The foot of a floor-mounted robot has a round opening underneath, used to reach the cables during assembly. It must then be closed.

- Opening: Ø224 mm, centred on the datum axis.
- Six M3 threads on Ø235, the first at 30° from the front.
- The surface round the opening is 4 mm above the floor. Lid and screw heads together must stay inside that gap.
- The foot's pads reach the floor. The nearest pad corners are 86 mm ahead of the axis and 87.5 mm to each side.
- Protection: IP40, so no gap that a 1 mm wire could enter.
- The lid carries no load; cables lie above it.
- 1,000 a year.

Everything has to fit in 4 mm. An M3 button head is about 1.65 mm high, so with a 2 mm sheet the stack is 3.65 mm and clears the floor by 0.35. A thicker standard sheet would touch, and countersinking is not needed.

The disc is laser cut from 5052 and painted. Its diameter is 244 mm. That overlaps the opening by 10 mm all round and leaves 2.8 mm of metal outside the screw holes. The pad corners lie 122.7 mm from the axis, so the disc's 122 mm radius just passes them.

Six 3.4 mm holes hold the rim flat against the foot. There is no other opening in the lid.

The model, in build123d:

```python
"""Floor lid."""

import math
from typing import NamedTuple
from build123d import *

STOCK = 3
LEAD_IN = 0.5
MARK_WIDTH, MARK_DEPTH, MARK_LENGTH = 2, 1, 8  # witness marks
PIN_PLAY, PIN_TRAVEL = 0.03, 1  # of a clocking pin in its slot, across and along
PITCH = {3: 0.5, 4: 0.7, 5: 0.8, 6: 1, 8: 1.25, 10: 1}
CLEARANCE = {3: 3.4, 4: 4.5, 5: 5.5, 6: 6.6, 8: 9}
SUNK_HEAD = 2.24  # ISO 10642: head over thread
DOWN = (Align.CENTER, Align.CENTER, Align.MAX)


def polar(radius, angle):
    return radius * math.cos(math.radians(angle)), radius * math.sin(math.radians(angle))


def ring(pcd, count, start=0):
    return [polar(pcd / 2, start + 360 * k / count) for k in range(count)]


class Holes(NamedTuple):
    """Like holes in one face. Tapped ones have the thread's diameter and length."""
    face: Plane
    spots: list
    d: float
    depth: float
    tapped: bool = False

    @property
    def drilled(self):
        return self.depth + 2.5 * PITCH[self.d] if self.tapped else self.depth

    def places(self, lift=0):
        return [self.face.location * Pos(u, v, lift) for u, v in self.spots]


class Mark(NamedTuple):
    """A witness mark: a groove along the face's x."""
    face: Plane
    length: float = MARK_LENGTH


class PinSlot(NamedTuple):
    """A slot along the face's x for a pin that only clocks. It points at the pilot or the pin that locates, so that their distance may scatter."""
    face: Plane
    d: float
    depth: float

    @property
    def floor(self):
        return slot(self.face.offset(-self.depth), self.d + PIN_TRAVEL, self.d + PIN_PLAY)


def machine(*features):
    """Cuts holes, slots, seats and marks out of the piece that is being built."""
    for f in features:
        if isinstance(f, Holes):
            with Locations(*f.places()):
                Cylinder(f.d / 2, f.depth, align=DOWN, mode=Mode.SUBTRACT)
                if f.tapped:
                    Cylinder((f.d - PITCH[f.d]) / 2, f.drilled, align=DOWN, mode=Mode.SUBTRACT)
        elif isinstance(f, PinSlot):
            extrude(f.floor, f.depth, mode=Mode.SUBTRACT)
        elif isinstance(f, Mark):
            extrude(slot(f.face.offset(-MARK_DEPTH), f.length + MARK_WIDTH, MARK_WIDTH), 3 * MARK_DEPTH, mode=Mode.SUBTRACT)
        else:
            profile, floor = [(0, 2 * STOCK), (f.faced / 2, 2 * STOCK), (f.faced / 2, 0)], 0
            for d, depth, lead in f.steps:
                profile += [(d / 2 + LEAD_IN, floor), (d / 2, floor - LEAD_IN)] if lead else [(d / 2, floor)]
                floor = -depth
                profile.append((d / 2, floor))
            turn([*profile, (0, floor)], f.face, Mode.SUBTRACT)


def turn(profile, plane=Plane.XY, mode=Mode.ADD):
    """Revolves (radius, height) points about the plane's normal, in the piece that is being built."""
    section = Plane(plane.origin, x_dir=plane.x_dir, z_dir=-plane.y_dir)
    revolve(polygon(section, list(dict.fromkeys(profile))), Axis(plane.origin, plane.z_dir), mode=mode)


def polygon(plane, points):
    """A sketch through (u, v) or (u, v, corner radius) points."""
    area = sum(a[0] * b[1] - a[1] * b[0] for a, b in zip(points, points[1:] + points[:1]))
    with BuildSketch(plane) as sketch:
        Polygon(*[p[:2] for p in (points if area > 0 else points[::-1])], align=None)
        for u, v, radius in (p for p in points if len(p) == 3):
            fillet(sketch.vertices().sort_by_distance((u, v, 0))[0], radius)
    return sketch.sketch


def disc(plane, d, spots=((0, 0),)):
    with BuildSketch(plane) as sketch:
        with Locations(*spots):
            Circle(d / 2)
    return sketch.sketch


def slot(plane, length, width):
    with BuildSketch(plane) as sketch:
        SlotOverall(length, width)
    return sketch.sketch


FLOOR_LID, FLOOR_LID_SPOTS = (244, 2), ring(235, 6, 30)
outline = disc(Plane.XY, FLOOR_LID[0])
thickness = FLOOR_LID[1]
holes = [(FLOOR_LID_SPOTS, CLEARANCE[3])]
sunk = ()
tapped = ()
windows = ()

top = Plane.XY.offset(thickness)
with BuildPart() as flat:
    extrude(outline, thickness)
    for window in windows:
        extrude(window, thickness, mode=Mode.SUBTRACT)
    machine(*(Holes(top, spots, d, thickness) for spots, d in (*holes, *tapped)))
    for spots, d in sunk:
        with Locations(*Holes(top, spots, d, thickness).places()):
            CounterSinkHole(CLEARANCE[d] / 2, SUNK_HEAD * d / 2, counter_sink_angle=90)

result = flat.part
```
